On each side of a robot's head a loudspeaker sits behind a metal wing, and the head's plastic shell has a rough opening there. We need a cap that covers the opening, leads the sound out and looks like an ear. One design should fit left and right, 400 a year.

Measure outward from the wing's outer face, on the speaker's axis. The wing has a 38 mm sound hole and M4 threads 46 mm above and below it. It is 2 mm aluminium, held only at its front edge, 38 mm ahead of the axis, by an arm of the same sheet, 116 mm high and 100 mm long, which runs out from the head's frame, also 2 mm sheet, and has a window 50 mm long and 70 mm high. The shell's skin is about 31 mm out at the axis and curves away, nearly alike above and below. Its opening is 48 mm wide and 112 mm high, centred on the axis. Doorways leave 98 mm.

Children will push the cap inward with 100 N, and the shell mustn't carry that. The cap is painted white and must come off with a hex key from outside.

A duct, two screw wells and a grille in one piece can't be formed from sheet, so the cap is injection-moulded in ABS with a 2.5 mm wall. Its rim follows the head's curve with a 4 mm gap. I make that rim the same above and below, so the cap fits the other side turned half round and one mould is enough.

It is about 191 mm wide and 179 mm high at its rim, where the head's curve cuts it off, and 146 mm across at its flat top, 47 mm out. A duct about 42 mm in diameter runs from the top down to the wing. It keeps the sound out of the head, and with the wells it takes the push: 100 N on the duct's 160 mm² foot is 0.6 MPa. That alone doesn't spare the shell. With plain sheet behind the cap, 100 N on the axis bends the wing's arm, which is weakest beside its window, enough to move the cap's rear rim in by 15 mm or more, and a push at the edge of the top bends a plain cap by 2 mm or more.

So I bond a 3 mm aluminium disc, 140 mm across, under the top with methacrylate. It is a piece of its own, with a 44 mm hole for the duct and 16 mm holes for the wells, and adds 110 g. I also ask the frame's designer for a rib 2 mm thick and 20 mm deep, welded along the upper and lower edges of wing and arm and round the corner between them. Two more such ribs must run along the front of arm and frame, or the frame's own sheet still lets the rim in by 3 mm or more. The upper one runs right across the head, the lower one from the corner to the frame's mount in the middle, notched where nuts stand in its way.

Pushed with 100 N at the rear edge of the top, the rear rim then comes in by about 0.9 mm as duct and wells give and 0.6 mm as the disc bends. The ribbed sheet may add 2 mm at most, and I ask the frame's designer to keep to that. Together that's 3.5 mm, so the rim has a gap of 4 mm, which is still too narrow for a child's finger. Before the mould is cut, a printed cap with its disc, on a ribbed wing and pushed like this, must stay clear of the shell.

Thirty-six 3 mm holes over the duct form the grille. The wells taper for the mould and end in countersunk seats deep inside, so the screws stay short. Small radii at the roots and a 1.25 mm inside corner ease the flow and the stress.

The part in build123d (millimetres):

```python
"""Ear."""

import functools
import math
from build123d import *

CLEAR = {3: 3.4, 4: 4.5, 5: 5.5, 6: 6.6, 8: 9}  # clearance holes
MOULDED_WALL = 2.5
HEAD_Z, FACE_Y, BACK_Y = 825, -125, 160
HEAD_POWERS = (3, 3)
HEAD_RIM = (0, 383, 514, 1127, HEAD_Z)
HEAD_FRONT = (HEAD_RIM, (70, 380, 517, 1124, HEAD_Z), (116, 374, 518, 1123, HEAD_Z), (-FACE_Y, 368, 526, 1122, HEAD_Z), (-FACE_Y, 355, 539, 1111, HEAD_Z))
HEAD_REAR = (HEAD_RIM, (70, 380, 517, 1124, HEAD_Z), (142, 372, 510, 1108, HEAD_Z), (BACK_Y, 305, 555, 1050, HEAD_Z), (BACK_Y, 220, 650, 1000, HEAD_Z))
EAR_Y, EAR_X, EAR_TOP, EAR_BASE = 12, 399, 146, 200
EAR_DUCT, EAR_POSTS, EAR_SCREW_SEAT, EAR_GAP = 42, 46, 8.25, 4  # the gap keeps a pushed cap's rim off the shell
EAR_CORNER, EAR_ROOT = MOULDED_WALL / 2, MOULDED_WALL / 4  # inside radii: between top and flank; at the roots of duct and screw wells
WING_X = 352
X, Y, Z = Vector(1, 0, 0), Vector(0, 1, 0), Vector(0, 0, 1)
BASE = (Align.CENTER, Align.CENTER, Align.MIN)


def frame(origin, z_dir, x_dir=None):
    return Location(Plane(origin, x_dir, z_dir))


def polar(diameter, count, start=0):
    return [(diameter / 2 * math.cos(a := math.radians(start + 360 * k / count)), diameter / 2 * math.sin(a)) for k in range(count)]


FRONT, REAR = frame((0, 0, 0), -Y, X), frame((0, 0, 0), Y, -X)  # a shell's own y is the product's height


def blend(rows, t):
    while len(rows) > 1:
        rows = [[p + (q - p) * t for p, q in zip(a, b)] for a, b in zip(rows, rows[1:])]
    return rows[0]


def rim_point(row, powers, turn):
    height, half, low, high, mid = row
    c, s = math.cos(turn), math.sin(turn)
    r = (abs(c) ** powers[s > 0] + abs(s) ** powers[s > 0]) ** (-1 / powers[s > 0])
    return Vector(half * r * c, mid + (high - mid if s > 0 else mid - low) * r * s, height)


TURNS = [math.tau * (k + 0.5) / 64 for k in range(64)]


def ring(points):
    return Wire([Edge.make_spline(points, periodic=True, parameters=list(range(len(points) + 1)))])


def section(rows, powers, t, wall):
    """Points round the skin at t between rim (0) and crown (1), moved in by wall."""
    here, below, above = (blend(rows, t + d) for d in (0, -1e-4, 1e-4))
    points = []
    for turn in TURNS:
        along = rim_point(here, powers, turn + 1e-4) - rim_point(here, powers, turn - 1e-4)
        up = rim_point(above, powers, turn) - rim_point(below, powers, turn)
        point = rim_point(here, powers, turn) - along.cross(up).normalized() * wall
        points.append(Vector(point.X, point.Y, {0: 0, 1: here[0] - wall}.get(t, point.Z)))
    return points


@functools.cache
def dome(rows, powers, wall=0):
    """The solid under a skin, or with wall the room inside it; the rim lies on z = 0."""
    return Solid.make_loft([ring(section(rows, powers, k / 16, wall)) for k in range(17)])


def holes(spots, d, plane=Plane.XY, depth=None):
    with Locations(plane), Locations(*spots):
        Hole(d / 2, depth)


def ear_frame(s):
    return frame((s * EAR_X, EAR_Y, HEAD_Z), s * X, s * Y)


def ear_body(wall):
    top, base = EAR_TOP / 2 - wall / 2, EAR_BASE / 2 - wall
    with BuildPart() as body:
        with BuildSketch(Plane.XZ):
            with BuildLine():
                Polyline((base, -44), (base, -70), (0, -70), (0, -wall), (top, -wall), (top + 12, -wall - 11))
                TangentArc((top + 12, -wall - 11), (base, -44), tangent=(12, -11))
            make_face()
        revolve(axis=Axis.Z)
    return body.part


@functools.cache
def ear_seat():
    """The head's side under an ear, with a gap; alike above and below, so that one ear serves both sides."""
    halves = [ear_frame(1).inverse() * half * dome(rows, HEAD_POWERS) for half, rows in ((FRONT, HEAD_FRONT), (REAR, HEAD_REAR))]

    @functools.cache
    def height(x, y):
        return max(point.Z for s in (1, -1) for point, _ in halves[x > -EAR_Y].find_intersection_points(Axis((x, s * y, 0), Z))) + EAR_GAP

    grid = range(-110, 111, 22)
    return Solid.extrude(Face.make_surface_from_array_of_points([[(x, y, height(x, abs(y))) for y in grid] for x in grid]), (0, 0, -70))


EAR_SCREWS, EAR_FOOT = [(0, -EAR_POSTS), (0, EAR_POSTS)], WING_X - EAR_X


def cone(d0, d1, z0, z1, spots=((0, 0),), mode=Mode.ADD):
    with Locations(*[(x, y, z0) for x, y in spots]):
        Cone(d0 / 2, d1 / 2, z1 - z0, align=BASE, mode=mode)


@functools.cache
def make_ear():
    """A moulded cap with the speaker's duct and two screw wells; its rim follows the head.
    z = 0 is the flat top and z points outward, so the wing's outer face lies at z = -47; y is up on the left side.
    A 3 mm aluminium disc, 140 across, is bonded under the top; it is a piece of its own."""
    head_at = EAR_FOOT + EAR_SCREW_SEAT
    with BuildPart() as cap:
        add(ear_body(0))
        add([ear_body(MOULDED_WALL), ear_seat()], mode=Mode.SUBTRACT)
        cone(EAR_DUCT - 0.8, EAR_DUCT, EAR_FOOT, -MOULDED_WALL)
        cone(EAR_DUCT - 3.4, EAR_DUCT - 4.2, EAR_FOOT, -MOULDED_WALL, mode=Mode.SUBTRACT)
        cone(12.6, 13.6, EAR_FOOT, -MOULDED_WALL, EAR_SCREWS)
        *roots, corner = cap.edges().filter_by(GeomType.CIRCLE).group_by(Axis.Z)[-2].sort_by(SortBy.RADIUS)
        fillet(roots, EAR_ROOT)
        fillet(corner, EAR_CORNER)
        holes([*polar(11, 6), *polar(22, 12), *polar(32, 18)], 3)  # sound holes
        cone(9, 9.8, head_at, 0, EAR_SCREWS, Mode.SUBTRACT)
        cone(CLEAR[4], 9, head_at - 2.25, head_at, EAR_SCREWS, Mode.SUBTRACT)
        cone(CLEAR[4] + 0.2, CLEAR[4], EAR_FOOT, head_at - 2.25, EAR_SCREWS, Mode.SUBTRACT)
    return cap.part


result = make_ear()
```
